This conductor takes 1,000 A from the moving contact of a transfer-switch pole down to the load's cable lug. Its front face lies 76 mm behind the shaft's axis, from which all heights count: a braid's two 50 mm wide ends are each bolted on with two M8 bolts, 26 mm apart, at 70 mm above and below; the lug, 72 mm wide, begins its cable block at 290 mm below and has 14.3 mm holes 16 and 60.45 mm higher. Two housing halves close round the conductor with openings 54 mm wide in 5 mm end walls, centred 123 mm above and below, and must hold it while an electrician pulls 500 N along it; an insulating cover crosses 144 mm above, and 900 are needed a year.

Braid, housing and lug all lie on one line, so a straight piece of flat copper is enough. It is sawn from 60 x 10 mm bar, drilled and notched, and silvered so that the bolted joints stay good. The full section carries 1,000 / 600 = 1.7 A/mm². Across the lower pair of braid holes 42 x 10 mm remain, at most 2.4 A/mm².

The bar is wider than the housing's openings. Notches 3 mm deep and 5.4 mm wide in both edges let the end walls in, and these lock the bar lengthwise without a screw. Four notch flanks of 3 x 10 mm take the electrician's pull at 500 / 120 = 4 MPa.

The bar runs on past the upper braid end to 132 mm above the shaft. There it is held at its second end too, with 6 mm of copper beyond the notch, and it stays 12 mm below the cover.

CAD program (build123d, mm):

```python
"""Load bar. x runs down to the lug, and the front face lies on z = 0."""

from build123d import *

CLEAR = {3: 3.4, 4: 4.5, 5: 5.5, 6: 6.6, 8: 9, 10: 11, 12: 13.5}
SHELL_END = 126
SHELL_WALL = 5
BAR_W = 60
BAR_T = 10
BAR_KEY = 3
LOAD_END = 290
LOAD_START, KEY_AT, KEY_W = -SHELL_END - 6, SHELL_END - (SHELL_WALL + 1) / 2, SHELL_WALL + 0.4  # the load bar's free end, and the bars' notches
NEMA_HOLE, NEMA_EDGE, NEMA_PITCH = 14.3, 16, 44.45  # NEMA two-hole pad
NEMA_HOLES = (NEMA_EDGE, NEMA_EDGE + NEMA_PITCH)
FERRULE_AT = 70
FERRULE_PITCH = 26


def corners(w, h):
    return [(sx * w / 2, sy * h / 2) for sx in (-1, 1) for sy in (-1, 1)]


with BuildPart() as bar:
    with BuildSketch():
        with Locations(((LOAD_END + LOAD_START) / 2, 0)):
            Rectangle(LOAD_END - LOAD_START, BAR_W)
        with Locations(*corners(2 * KEY_AT, BAR_W)):
            Rectangle(KEY_W, 2 * BAR_KEY, mode=Mode.SUBTRACT)
        with Locations(*corners(2 * FERRULE_AT, FERRULE_PITCH)):
            Circle(CLEAR[8] / 2, mode=Mode.SUBTRACT)
        with Locations(*[(LOAD_END - u, 0) for u in NEMA_HOLES]):
            Circle(NEMA_HOLE / 2, mode=Mode.SUBTRACT)
    extrude(amount=-BAR_T)

result = bar.part
```
